Battery current in a blimp drone is shared out on copper bars, which this part holds. Datum: the floor's top, at the middle of the box, in mm.

- M5 terminals, all with their bars or lugs resting at z 10. Plus side: (±8, ±38) and (0, ±21). Fuse outputs: (±38, ±38). Returns: y 0, x −50, −37, 24, 37, 50 and 63.
- Return bar: 14 wide, on y 0. The plus bars start at y ±15. Bars and screw heads reach z 16.6, the lugs' upright barrels 25.9.
- 14.8 V between them, 90 A peak a side; a dropped tool must not bridge them easily.
- Four M4 screws at (±60, ±30) pass down to the camera's dampers. They carry 15 N each in a 2 g knock.
- Room: x ±79, y ±50, but clear of the camera's two safety wires, which come up through 4 mm holes in the floor at (±78, 0).
- Terminals are undone for service. 12 a year.

Sixteen terminals at one height would be many loose standoffs, so I print them as one ASA block: 12 mm posts on a 2 mm sole of 140 × 90 mm.

Each post holds a flanged brass insert, 8 mm long, with 3 mm of plastic round it. The post stops at 9 mm and the insert's flange adds 1 mm, so bars and lugs are clamped on metal at 10 mm. Plastic under the joint would creep and let it loosen and heat up.

Between the return bar and each plus bar stands a wall, 1.5 mm thick, 34 mm long and 20 mm high. It tops the screw heads by 3.4 mm, so a spanner laid straight across from the feed terminal meets plastic first. Beyond the wall's ends nothing guards the terminals, and the lugs' barrels stand higher, so both still need insulating caps.

The dampers' four screws pass through the sole and clamp it to the floor, so the block needs no screws of its own.

CAD program (build123d, mm):

```python
"""Terminal block. Posts for bars, fuses and lugs, on a sole that the dampers' screws clamp to the floor."""

import math
from build123d import *

TUB_FLOOR = 3
M4_CLEAR, TERMINAL_D = 4.4, 12
INSERT_HOLE, INSERT_LONG, INSERT_FLANGE = 6, 8, (9, 1)  # bars and lugs are clamped on the brass flange
BAR_Z = 13
MINUS_BAR = (140, 14)
FUSE_PITCH = 30
FUSE_AT = (23, 38)
FEED_AT = 21
MINUS_LUGS = [(50, -90), (-50, -90), (63, 90), (-37, 90), (24, -90), (37, 90)]  # place and turn: four looms, two packs
BARRIER, BARRIER_AT = (34, 1.5, 20), 11  # between each plus bar and the minus bar
DAMPERS = [(x, y) for x in (-60, 60) for y in (-30, 30)]
DAMPER_PAD = 5
UP = (Align.CENTER, Align.CENTER, Align.MIN)
DOWN = (Align.CENTER, Align.CENTER, Align.MAX)
CUT = Mode.SUBTRACT
FUSES = [(sx * FUSE_AT[0], sy * FUSE_AT[1]) for sy in (-1, 1) for sx in (1, -1)]
PLUS_HOLES = [(x - math.copysign(FUSE_PITCH / 2, x), y) for x, y in FUSES] + [(0, -FEED_AT), (0, FEED_AT)]
FUSE_POSTS = [(x + math.copysign(FUSE_PITCH / 2, x), y) for x, y in FUSES]
TERMINALS = [(x, y, BAR_Z) for x, y in PLUS_HOLES + FUSE_POSTS] + [(x, 0, BAR_Z) for x, _ in MINUS_LUGS]

with BuildPart() as block:
    with BuildSketch():
        RectangleRounded(MINUS_BAR[0], 2 * FUSE_AT[1] + TERMINAL_D + 2, 7)
        with Locations(*DAMPERS):
            Circle(M4_CLEAR / 2, mode=CUT)
    extrude(amount=DAMPER_PAD - TUB_FLOOR)
    with Locations((0, -BARRIER_AT), (0, BARRIER_AT)):
        Box(*BARRIER, align=UP)
    for x, y, top in TERMINALS:
        high = top - INSERT_FLANGE[1] - TUB_FLOOR
        with Locations((x, y, high)):
            Cylinder(TERMINAL_D / 2, high, align=DOWN)
            Cylinder(INSERT_HOLE / 2, INSERT_LONG, align=DOWN, mode=CUT)

result = block.part
```
